Carries the cable conduit and user sockets above a robot's elbow, and holds the plastic cover. Datum: elbow axis, z 0 on the arm's rim.

- Rim: outside R54; M3 threads at (−50.5, 0) and (−41.3, ±29).
- Panel top at z 154.5. On it:
  - conduit block: four M3 on 40 x 36 round the axis, Ø30 cable passage
  - air unions: M12 at (39, 16), M10 at (33, −17) and (49, −17)
  - button and lamp: M8 at (32, 0) and (46, 0)
  - 15-pin D-sub, high density in shell size E, at (61, 6)
  - earth stud M4 at (0, −28)
- Cover, removable, M3 screws from outside: four into the panel at x −24 and 60, y ±30; six at z 32, 82 and 132, y about ±30. Its rear wall's inner face leans from x −35.1 at z 0 to −32.4 at the panel.
- The conduit pulls 15 N any way, 50 mm above the panel.
- Part stays visible. 800 a year.

Foot, rear plate and panel form a Z, so one sheet with two bends does the work of three parts. The rear plate shows, and 304 needs no paint, which also helps earthing.

The conduit's 15 N acts about 203 mm above the lower bend. With a strip 70 mm wide and 1.5 mm thick that gives 3,045 / 26 = 116 MPa, a little over half of the yield strength, before the cover stiffens it.

The rear plate leans 1° to lie flat on the cover's wall. A 1.5 mm sheet would give an M3 screw only three threads, so the ten cover screws go into clinch nuts. Their 4.2 mm holes, and the stud's, are drilled and reamed after bending, for a firm grip. The holes for the panel fittings are 0.6 mm over their threads, and the foot's edge follows the rim's R54. Inside bend radius is 1.5 mm.

The model, in CadQuery:

```python
"""Harness bracket. Foot, the bright rear plate and the user panel, bent from one sheet.

Heights count from the robot's table: the rim of the arm's tray, which is z 0 in the brief, lies at z 293 here.
"""

import math
import cadquery as cq

LOOSE = {3: 3.8, 4: 5}  # screw holes that are laser-cut or moulded
CUT_PLAY = 0.6  # on the diameter of what passes a laser-cut hole
CLINCH_D = 4.2
STUD_D = 4
CABLE_HOLE = 30
TRAY_TOP_Z = 293
TRAY_R = 54
RECESS_Z = 297
RIM_SCREW_R = 50.5
CHANNEL_X = -37.5
BACK_LEAN = 1
SIDE_DRAFT = 0.6
POCKET_Z = 450
FLANGE_Y = 30
LIP_Y = 29
BACK_SCREW_Z, TOP_SCREW_X = (325, 375, 425), (-24, 60)
COVER_WALL = 2.5
SHEET_T, SHEET_R, SHEET_HALF, SHEET_END = 1.5, 1.5, 35, 71
DECK_Z = POCKET_Z - COVER_WALL
ARM_AIR_AT, BUTTON_AT, LAMP_AT, ARM_DSUB_AT = [(39, 16), (33, -17), (49, -17)], (32, 0), (46, 0), (61, 6)
DECK_EARTH_AT = (0, -28)
DSUB_CUT = (20.5, 11.4)
DSUB_SCREWS = 25
DSUB_HOLE = 3.2
AIR_THREAD = {6: 12, 4: 10}
BUTTON_THREAD = 8
BLOCK_SCREWS = (40, 36)


def tan(angle):
    return math.tan(math.radians(angle))


def corners(size, centre=(0, 0)):
    return [(centre[0] + i * size[0] / 2, centre[1] + j * size[1] / 2) for i in (-1, 1) for j in (-1, 1)]


def both_sides(xs, y):
    return [(x, side * y) for x in xs for side in (-1, 1)]


def back_x(z):
    """The outer face of the cover's rear flanges, which lean forward."""
    return CHANNEL_X + (z - RECESS_Z) * tan(BACK_LEAN)


LIP_SCREWS = both_sides([-math.sqrt(RIM_SCREW_R**2 - LIP_Y**2)], LIP_Y)
FOOT_SCREW = (-RIM_SCREW_R, 0)
BACK_HOLES = [  # the lower ones stand a little nearer the middle, which keeps each screw's washer clear of a fillet in the cover
    (back_x(z), side * (FLANGE_Y - (BACK_SCREW_Z[-1] - z) * tan(SIDE_DRAFT)), z) for z, side in both_sides(BACK_SCREW_Z, 1)
]

TOP_SCREWS = both_sides(TOP_SCREW_X, FLANGE_Y)
DECK_PRESSED = [*[(place, CLINCH_D) for place in TOP_SCREWS], (DECK_EARTH_AT, STUD_D)]
DECK_HOLES = [
    ((0, 0), CABLE_HOLE),
    *[(place, AIR_THREAD[tube] + CUT_PLAY) for place, tube in zip(ARM_AIR_AT, (6, 4, 4))],
    *[(place, BUTTON_THREAD + CUT_PLAY) for place in (BUTTON_AT, LAMP_AT)],
    *[(place, LOOSE[3]) for place in corners(BLOCK_SCREWS)],
]

foot, under = TRAY_TOP_Z + SHEET_T, DECK_Z - SHEET_T
rear, front = (lambda z, more=more: back_x(z) + COVER_WALL + more for more in (0, SHEET_T))
foot_end = -TRAY_R - 1  # a little past the rim, to which the foot is then cut

bracket = (
    cq.Workplane("XZ")
    .polyline([
        (foot_end, TRAY_TOP_Z), (front(TRAY_TOP_Z), TRAY_TOP_Z), (front(under), under), (SHEET_END, under), (SHEET_END, DECK_Z),
        (rear(DECK_Z), DECK_Z), (rear(foot), foot), (foot_end, foot),
    ])
    .close()
    .extrude(SHEET_HALF, both=True)
)
for x, z, r in (
    (rear(foot), foot, SHEET_R),
    (front(under), under, SHEET_R),
    (front(TRAY_TOP_Z), TRAY_TOP_Z, SHEET_R + SHEET_T),
    (rear(DECK_Z), DECK_Z, SHEET_R + SHEET_T),
):
    bracket = bracket.edges(cq.selectors.NearestToPointSelector((x, 0, z))).fillet(r)

# the foot follows the tray's rim
outside = cq.Workplane("XY", origin=(0, 0, TRAY_TOP_Z)).rect(4 * TRAY_R, 4 * TRAY_R).circle(TRAY_R).extrude(SHEET_T)
bracket = bracket.cut(outside)

foot_holes = (
    cq.Workplane("XY", origin=(0, 0, foot))
    .pushPoints([*LIP_SCREWS, FOOT_SCREW])
    .circle(LOOSE[3] / 2)
    .extrude(-SHEET_T)
)
bracket = bracket.cut(foot_holes)

lean = math.radians(BACK_LEAN)
for place in BACK_HOLES:
    plane = cq.Plane(origin=place, xDir=(0, 1, 0), normal=(math.cos(lean), 0, -math.sin(lean)))
    bracket = bracket.cut(cq.Workplane(plane).circle(CLINCH_D / 2).extrude(2 * COVER_WALL))

deck_holes = cq.Workplane("XY", origin=(0, 0, DECK_Z))
for place, d in DECK_HOLES + DECK_PRESSED:
    deck_holes = deck_holes.moveTo(*place).circle(d / 2)
bracket = bracket.cut(deck_holes.extrude(-SHEET_T))

dsub = cq.Workplane("XY", origin=(*ARM_DSUB_AT, DECK_Z))
dsub_cutout = (
    dsub.rect(*DSUB_CUT[::-1])
    .extrude(-SHEET_T)
    .edges("|Z")
    .fillet(2)
)
dsub_slot = dsub.slot2D(DSUB_SCREWS + DSUB_HOLE, DSUB_HOLE, 90).extrude(-SHEET_T)
bracket = bracket.cut(dsub_cutout).cut(dsub_slot)

result = bracket
```
